A test rig's limp arm hangs from this spindle and swivels with it in two flanged ball bearings, 8 x 16 x 5 mm, whose inner rings measure 10.6 mm outside and whose outer rings begin at 13.6 mm. Measured down from the top of the upper bearing's inner ring, the lower bearing's middle lies at 32.7 mm, a universal joint with an 8 mm bore, 14 mm deep, begins at 36 mm, its 3 mm cross pin lies at 43 mm and its centre at 65 mm. The arm weighs 3.3 kg with its payload, the linkage can push the joint's centre sideways with 65 N, and two spindles are needed a year.

Sideways push, not weight, sizes this part. From the joint's centre to the lower bearing is 32.3 mm, so 65 × 32.3 = 2,100 N mm bends an 8 mm shank with 42 MPa. That is easy for 303 stainless steel, which also turns well and needs no plating on a bearing seat.

The shank is turned to 7.98 mm, to slide into bearings and joint. It is 49 mm long and ends 1 mm short of the bottom of the joint's bore, so the pin sets the height.

A 12 mm head, 4 mm thick, hangs on the upper bearing. It covers the inner ring and stays clear of the outer one.

The 3 mm cross hole at 43 mm is the weakest section. It keeps about 18 mm³ against bending, so even with all of 65 × 22 = 1,430 N mm it would see 79 MPa. It is drilled and reamed in a jig after turning.

The part in CadQuery (millimetres):

```python
"""Shoulder spindle."""

import cadquery as cq

JOINT_HALF = 29
JOINT_BORE = 14
JOINT_PIN = 22
HUB_H = 33
FLANGE_T, SHIM_T, END_FLOAT = 1.1, 0.5, 0.3  # flanged bearing F688
GAP = FLANGE_T + SHIM_T + END_FLOAT

SPINDLE_LONG = HUB_H + FLANGE_T + GAP + JOINT_BORE - 1
SPINDLE_PIN = -(HUB_H + FLANGE_T + GAP + JOINT_HALF - JOINT_PIN)
SPINDLE = [(3.5, -SPINDLE_LONG), (3.99, 0.5 - SPINDLE_LONG), (3.99, 0), (6, 0), (6, 3.5), (5.5, 4)]

spindle = (
    cq.Workplane("XZ")
    .polyline([(0, -SPINDLE_LONG), *SPINDLE, (0, 4)])
    .close()
    .revolve(360, (0, 0), (0, 1))
)
pin_hole = cq.Workplane("YZ", origin=(-4, 0, SPINDLE_PIN)).circle(3 / 2).extrude(8)

result = spindle.cut(pin_hole)
```
